Technicians plug a network lead into the side of a robot. The socket lies in a recess behind a small flush cover in the hood. This part forms the recess, holds the socket and catches the cover. Datum: the middle of the opening, on the hood's outer face.
- Hood: 3 mm ABS, gently curved both ways; opening 96 x 54 mm.
- Brackets inside the hood leave 40 mm from the middle toward the robot's front, and 56 mm toward its rear.
- Socket: for a 22.3 mm hole, with a rim 29 mm across and 5 high in front and a 27 mm nut behind.
- Cover: rests level with the hood. Its two clips, above and below, are 16 mm wide and 39.4 mm apart over their backs. They reach 15.5 mm deep, and their barbs spring out 0.8 mm and catch 13 mm deep.
- Plugging in pushes with 50 N.
- 300 a year.

This is a tub with a flange, bonded behind the hood. The flange is 76 mm wide, to fit between the brackets, and 74 high, so it overlaps the hood by 10 mm above and below the opening. That gives about 1,500 mm² of bond; 50 N on it are only 0.03 MPa. Between those strips the flange shows in the opening, and the cover rests on it.

The pocket is 68 x 40 mm and 17 deep, which clears the clips' tips by 1.5 mm. Its floor is 3 mm thick with the 22.3 mm hole. The top and bottom walls each have a window 18 mm wide that starts 13 mm down, and the barbs snap in behind its edge.

The flange follows the hood's double curve, and the windows are undercuts. A mould would need slides for them, too much for 300 a year. Sintered black nylon takes both as drawn.

The model, in FreeCAD:

```python
"""Service well. Bonded behind the hood's wall, it seats the service cover and carries the network socket"""

import math
import FreeCAD as App
import Part
from FreeCAD import Vector

UP = (0, 0, 1)
LEFT = (-1, 0, 0)
RIGHT = (1, 0, 0)
FRONT = (0, -1, 0)
REAR = (0, 1, 0)
BOND = 0.05
SIDE_R, END_R = 2500, 4000
HULL = {280: (258, 287, 274, 50, 115), 630: (230, 254, 243, 50, 95), 980: (178, 190, 181, 50, 65)}
WALL = 3
HOOD_SCREW_Z = 730
SERVICE_Y = -34
WELL, WELL_DEPTH, WELL_WALL, WELL_FLANGE = (68, 40, 5), 17, 2, (76, 74, 5)  # behind the service cover
CLIP_W = 16
CLIP_CATCH = 13
STOP_HOLE = 22.3


def span(x, y, z):
    """A box between the given limits."""
    return Part.makeBox(abs(x[1] - x[0]), abs(y[1] - y[0]), abs(z[1] - z[0]), Vector(min(x), min(y), min(z)))


def boss(d, z0, z1):
    return Part.makeCylinder(d / 2, z1 - z0, Vector(0, 0, z0))


def plan(z, row, inset=0):
    """The body's outline at height z: four bowed sides and four round corners."""
    half, front, rear, front_r, rear_r = row
    corners = []
    for way, reach, r in ((-1, front, front_r), (1, rear, rear_r)):
        side, end = Vector(half - SIDE_R, 0, z), Vector(0, way * (reach - END_R), z)
        apart = (end - side).Length
        along = ((SIDE_R - r) ** 2 - (END_R - r) ** 2 + apart**2) / (2 * apart)
        u = (end - side) * (1 / apart)
        centre = side + u * along + Vector(-u.y, u.x, 0) * (way * math.sqrt((SIDE_R - r) ** 2 - along**2))
        a, b = (centre - side).normalize(), (centre - end).normalize()
        corners.append([centre + n * (r - inset) for n in (a, (a + b).normalize(), b)])
    right = [*corners[0][::-1], Vector(half - inset, 0, z), *corners[1]]
    ring = [*right, Vector(0, rear - inset, z), *(Vector(-p.x, p.y, z) for p in right[::-1]), Vector(0, inset - front, z), right[0]]
    return Part.Wire([Part.Arc(*ring[k : k + 3]).toShape() for k in range(0, 16, 2)])


def hull_row(z):
    weights = {a: math.prod((z - b) / (a - b) for b in HULL if b != a) for a in HULL}
    return [sum(weights[a] * HULL[a][k] for a in HULL) for k in range(5)]


def skin(row, side, u, z, inset=0):
    """The point of the skin on that side, u along it."""
    half, front, rear = row(z)[:3]
    reach, r = {LEFT: (half, SIDE_R), RIGHT: (half, SIDE_R), FRONT: (front, END_R), REAR: (rear, END_R)}[side]
    return Vector(*side) * (reach - r + math.sqrt((r - inset) ** 2 - u * u)) + Vector(u * abs(side[1]), u * abs(side[0]), z)


def on_skin(row, side, u, z):
    """A place on the skin: x level, y up the wall, z outward."""
    here = skin(row, side, u, z)
    normal = (skin(row, side, u + 1, z) - skin(row, side, u - 1, z)).cross(skin(row, side, u, z + 1) - skin(row, side, u, z - 1)).normalize()
    normal = normal * math.copysign(1, normal.dot(Vector(*side)))
    level = Vector(*UP).cross(normal).normalize()
    return App.Placement(here, App.Rotation(level, normal.cross(level), normal, "ZXY"))


SERVICE_PLACE = on_skin(hull_row, LEFT, SERVICE_Y, HOOD_SCREW_Z)


def hull(inset=0):
    return Part.makeLoft([plan(z, hull_row(z), inset) for z in range(250, 1001, 150)], True, False, False, 8)


def opening(size, depth):
    """A block with round corners, from z = 0 down to the given depth."""
    w, h, r = size
    block = Part.makeBox(w, h, depth, Vector(-w / 2, -h / 2, -depth))
    return block.makeFillet(r, [e for e in block.Edges if e.BoundBox.ZLength > depth / 2])


w, h, r = WELL
well = opening(WELL_FLANGE, 2 * WALL)
well = well.fuse(opening((w + 2 * WELL_WALL, h + 2 * WELL_WALL, r + WELL_WALL), WELL_DEPTH + WALL)).removeSplitter()
well = well.common(hull(WALL + BOND).transformed(SERVICE_PLACE.inverse().toMatrix()))
well = well.cut(opening(WELL, WELL_DEPTH))
well = well.cut(span((-CLIP_W / 2 - 1, CLIP_W / 2 + 1), (-h, h), (-CLIP_CATCH, -WELL_DEPTH)))
well = well.cut(boss(STOP_HOLE, -2 * WELL_DEPTH, 0))

result = well.removeSplitter()
Part.show(result)
```
